Eleven of these plates stand in each pole of a three-pole 400 V, 6 kA miniature circuit breaker. They draw a short-circuit arc up off the contacts and cut it into short arcs of roughly 25 V each, against the pole's 230 V. The row fills the 19.5 mm between the fixed contact's strip and a steel runner, carried by two fibre cheeks 1 mm thick and 12.4 mm apart, in a case 14.9 mm wide inside. Measured upward from the fixed contact's face, where the arc starts, the cheeks have slots 0.76 mm wide and 3 mm high centred at 6.5 and 13.5 mm, repeated at 1.7 mm pitch, and ribs close the space at 17.6 mm. We need 16.5 million plates a year.

The arc has to be drawn in by its own magnetic field, so the plate must be steel. I blank it from 0.8 mm DC01 strip and copper plate it; at 16.5 million a year a flat blank with no bends is the right kind of part.

At 1.7 mm pitch, 0.8 mm plates leave 0.9 mm gaps. Eleven plates make twelve arcs, 12 x 25 = 300 V: above 230 V rms, but below the 325 V peak.

The plate is 12.4 mm wide, to fill the space between the cheeks, and 15 mm high. A rounded V notch opens toward the contacts, about 8 mm wide at the edge and 7.4 mm deep. The steel on both sides of it pulls the arc upward into the notch.

Two 3 mm tabs on each side press into the cheeks' slots with 0.04 mm of interference, and two a side keep the plate from tilting. They measure 14.7 mm from tip to tip, so they pass right through the cheeks and still clear each case wall by 0.1 mm.

The part in build123d (millimetres):

```python
"""Splitter. The origin is the plate's middle, 9.5 mm above the fixed contact's face; y points up, away from the contacts."""

from build123d import *

SPLITTER_T = 0.8
SPLITTER_W = 12.4
SPLITTER_H = 15
TAB_W, TAB_Y, LINER_T = 3, (-3, 4), 1

with BuildPart() as part:
    with BuildSketch() as plate:
        Rectangle(SPLITTER_W, SPLITTER_H)
        fillet(plate.vertices(), 0.5)
        with Locations(*[(0, y) for y in TAB_Y]):
            RectangleRounded(SPLITTER_W + 2 * LINER_T + 0.3, TAB_W, 0.4)
        Polygon((-3.6, -SPLITTER_H / 2), (3.6, -SPLITTER_H / 2), (0, 1), align=None, mode=Mode.SUBTRACT)
        fillet(plate.vertices().filter_by(lambda v: abs(v.X) < 4), 0.7)
    extrude(amount=SPLITTER_T / 2, both=True)

result = part.part
```
